Give the drive wheel of a 3 kg robot vacuum its grip on hard floors, carpet and door sills up to 15 mm.

- The wheel's body is ABS: a rim 60.2 mm across and 16 mm wide, with ten keys, 2 mm wide and 0.8 mm high, that end 2.2 mm from each side.
- Fixed housings stand 36.1 mm from the wheel's axis, and one stands 1.2 mm from the rim's inner side.
- The tread carries 13 N, 50 N for a moment and 13 N sideways. The drive gives up to 0.6 N m.
- It must stay on the rim for 1,000 hours without glue.
- Our moulds open in a straight line, without side slides.
- 200,000 a year.

At 0.6 N m the tread pushes with about 17 N, more than 13 N of load can hold by friction on a smooth edge. So the tyre needs lugs that hook on sills and carpet. I make them 2 mm high, on a ring 65.4 mm across. That gives 69.4 mm overall and leaves 1.4 mm to the housings.

TPE is moulded straight over the ABS rim. It bonds there and flows round the keys, which lock it against turning and sliding, so no glue is needed. Between rim and lug roots lie 2.6 mm of soft material.

There are two rows of 20 lugs, half a pitch apart. One row's lugs stand beside the other's gaps, so the wheel rolls more evenly than on a single row. The mould parts between the rows: each half forms one row and draws off sideways, with no slides. The lugs taper toward their tops with rounded corners, and the shoulders fall away at both sides.

CAD program (FreeCAD, mm):

```python
"""Tyre. z runs along the wheel's axis, toward the housing beside the wheel; the rim's inner side lies at z = -16.2."""

import math
import FreeCAD as App
import Part
from FreeCAD import Vector

AXIS = Vector(0, 0, 1)

DRAFT = 1
DEEP_DRAFT = 0.6
BACK = -15  # face of the fixed housing beside the rim's inner side
WHEEL_D, TYRE_ROOT_D, RIM_D = 69.4, 65.4, 60.2
FENDER_GAP = 1.2  # from that housing to the tyre's side
WHEEL_FRONT, WHEEL_WIDTH = BACK - FENDER_GAP, 16
WHEEL_MIDDLE, WHEEL_BACK = WHEEL_FRONT - WHEEL_WIDTH / 2, WHEEL_FRONT - WHEEL_WIDTH
LUGS, LUG_TOP, LUG_FOOT = 20, 4.7, 7
LUG_RADIUS = 0.6
RIM_KEYS, RIM_KEY_WIDTH, RIM_KEY_HEIGHT, RIM_KEY_MARGIN = 10, 2, 0.8, 2.2


def post(d, root, tip, draft=DRAFT):
    """A round boss on the axle, narrowing by its draft from root to tip."""
    height = abs(tip - root)
    direction = Vector(0, 0, math.copysign(1, tip - root))
    return Part.makeCone(d / 2, d / 2 - height * math.tan(math.radians(draft)), height, Vector(0, 0, root), direction)


def key_outline(level, inset):
    x0, x1 = RIM_D / 2 - 1 + inset, RIM_D / 2 + RIM_KEY_HEIGHT - inset
    y = RIM_KEY_WIDTH / 2 - inset
    return Part.makePolygon([Vector(x0, -y, level), Vector(x1, -y, level), Vector(x1, y, level), Vector(x0, y, level), Vector(x0, -y, level)])


def make_rim():
    """The outside of the hub's rim, as a solid."""
    keys_top = WHEEL_FRONT - RIM_KEY_MARGIN
    keys_end = WHEEL_BACK + RIM_KEY_MARGIN
    # Keys that lock the tyre
    inset = (keys_top - keys_end) * math.tan(math.radians(DEEP_DRAFT))
    key = Part.makeLoft([key_outline(keys_top, 0), key_outline(keys_end, inset)], True, True)
    keys = [key.rotated(Vector(), AXIS, 360 * k / RIM_KEYS) for k in range(RIM_KEYS)]
    rim = post(RIM_D, keys_top, WHEEL_FRONT)
    return rim.multiFuse([post(RIM_D, keys_top, WHEEL_BACK, DEEP_DRAFT)] + keys).removeSplitter()


def rounding(foot, tip, radius, side):
    """Start, middle and end of the arc between a lug's flank and a circle; side is 1 at the foot, -1 at the top."""
    along = (tip - foot).normalize()
    normal = Vector(-along.y, along.x, 0)
    reach = radius + side * LUG_RADIUS
    offset = foot.dot(normal) + side * LUG_RADIUS
    centre = normal * offset + along * math.sqrt(reach**2 - offset**2)
    on_flank = centre - normal * (side * LUG_RADIUS)
    on_circle = centre * (radius / reach)
    halfway = ((on_flank + on_circle) * 0.5 - centre).normalize()
    return on_flank, centre + halfway * LUG_RADIUS, on_circle


def make_tread():
    """The tread's outline, with a lug on +x."""
    foot = Vector(root - 0.4, LUG_FOOT / 2, 0)
    tip = Vector(top + 0.2, LUG_TOP / 2 - 0.1, 0)
    c, b, a = rounding(foot, tip, root, 1)
    d, e, f = rounding(foot, tip, top, -1)
    a1, b1, c1, d1, e1, f1 = [Vector(p.x, -p.y, 0) for p in (a, b, c, d, e, f)]
    pitch = math.radians(360 / LUGS)
    gap_middle = Vector(root * math.cos(pitch / 2), root * math.sin(pitch / 2), 0)
    next_lug = App.Rotation(AXIS, 360 / LUGS).multVec(a1)
    lug = [
        Part.Arc(a1, b1, c1).toShape(),
        Part.LineSegment(c1, d1).toShape(),
        Part.Arc(d1, e1, f1).toShape(),
        Part.Arc(f1, Vector(top, 0, 0), f).toShape(),
        Part.Arc(f, e, d).toShape(),
        Part.LineSegment(d, c).toShape(),
        Part.Arc(c, b, a).toShape(),
        Part.Arc(a, gap_middle, next_lug).toShape(),
    ]
    edges = [edge.rotated(Vector(), AXIS, 360 * k / LUGS) for k in range(LUGS) for edge in lug]
    return Part.Face(Part.Wire(edges))


middle, top, root = WHEEL_MIDDLE, WHEEL_D / 2, TYRE_ROOT_D / 2
tread = make_tread()
rows = []
for row, side in enumerate((WHEEL_FRONT, WHEEL_BACK)):
    outline = tread.rotated(Vector(), AXIS, row * 180 / LUGS)
    outline.translate(Vector(0, 0, middle))
    rows.append(outline.extrude(Vector(0, 0, side - middle)))
tyre = rows[0].fuse(rows[1]).removeSplitter()

# The tread's shoulders fall away to each side
shoulders = Part.Face(Part.makePolygon([
    Vector(0, 0, WHEEL_BACK),
    Vector(top - 1.2, 0, WHEEL_BACK),
    Vector(top + 0.3, 0, WHEEL_BACK + 1),
    Vector(top + 0.3, 0, WHEEL_FRONT - 1),
    Vector(top - 1.2, 0, WHEEL_FRONT),
    Vector(0, 0, WHEEL_FRONT),
    Vector(0, 0, WHEEL_BACK),
])).revolve(Vector(), AXIS, 360)
tyre = tyre.common(shoulders)
tyre = tyre.cut(make_rim()).removeSplitter()

result = tyre
Part.show(result)
```
